- 2,000 a year are needed of a conductive band that earths the outside of a 35 kV grounding adapter.
- Datum: the adapter's axis and the band's mid-height.
- An elbow's earthed rim meets it at -21.75 mm and a cap's at +21.75 mm. Both rims are flat, 66 mm inside and 80 mm outside.
- Inside runs a 27 mm rod, live at 21.1 kV. EPDM insulation is injected between rod and band at up to 180 °C; it must be at least 18 mm thick, bond to the band and be unable to slip out either way.
- A 14 AWG drain wire (1.6 mm) ties on by hand. The adapter stops at any angle when tightened, and crews reach it from one side.
- Resistance from either rim to the wire: 5,000 ohm at most.
- Room: 100 mm across.
- The vaults flood.

Because the insulation is EPDM, a carbon-filled semiconducting EPDM can cure to it, and it doesn't corrode in a flooded vault. At 1 ohm m, 43.5 mm of length and about 800 mm² of section give 54 ohm from rim to rim. From a rim to the wire I estimate a few hundred, to be measured.

The band is 76.2 mm across with a 68.2 mm bore, which leaves 20.6 mm of insulation round the rod and puts its rims against those of elbow and cap. It is injection moulded in a two-plate tool that parts at mid-height. One degree of draft each way thins the wall from 4 mm to 3.2 mm at the rims. It also makes the bore narrowest in the middle, so the insulation is locked in both directions.

Two opposed eyes sit on the parting plane, 88 mm over all, so one is always within a quarter turn of the crew. Their 2.5 mm holes run along the pull and need no side cores.

The model, in CadQuery:

```python
"""Shield collar. Semiconducting band that links the screens of elbow and cap, with two eyes for a drain wire."""

from math import radians, tan
import cadquery as cq

COLLAR_D, COLLAR_L, COLLAR_R, COLLAR_DRAFT = 76.2, 43.5, 2, 1
COLLAR_WALL = 4  # at the parting line
EYE_SPAN, EYE_H, EYE_R = 88, 8.5, 0.6
EYE_W, EYE_HOLE = 8, 2.5  # for a 14 AWG drain wire
BORE_D = COLLAR_D - 2 * COLLAR_WALL
LEAN = COLLAR_L / 2 * tan(radians(COLLAR_DRAFT))

eyes = (
    cq.Workplane("XY")
    .slot2D(EYE_SPAN, EYE_W)
    .extrude(EYE_H / 2, both=True)
    .faces("|Z").edges().fillet(EYE_R)
    .faces(">Z").workplane()
    .hole(COLLAR_D - COLLAR_WALL)
)

band = (
    cq.Workplane("XZ")
    .polyline([
        (BORE_D / 2, 0),
        (BORE_D / 2 + LEAN, -COLLAR_L / 2),
        (COLLAR_D / 2 - LEAN, -COLLAR_L / 2),
        (COLLAR_D / 2, 0),
        (COLLAR_D / 2 - LEAN, COLLAR_L / 2),
        (BORE_D / 2 + LEAN, COLLAR_L / 2),
    ])
    .close()
    .revolve(360, (0, 0, 0), (0, 1, 0))
    .faces("|Z").edges(cq.selectors.RadiusNthSelector(-1)).fillet(COLLAR_R)
)

collar = (
    eyes.union(band)
    .faces(">Z").workplane(origin=(0, 0, 0))
    .pushPoints([((EYE_SPAN - EYE_W) / 2, 0), (-(EYE_SPAN - EYE_W) / 2, 0)])
    .hole(EYE_HOLE)
)

result = collar
```
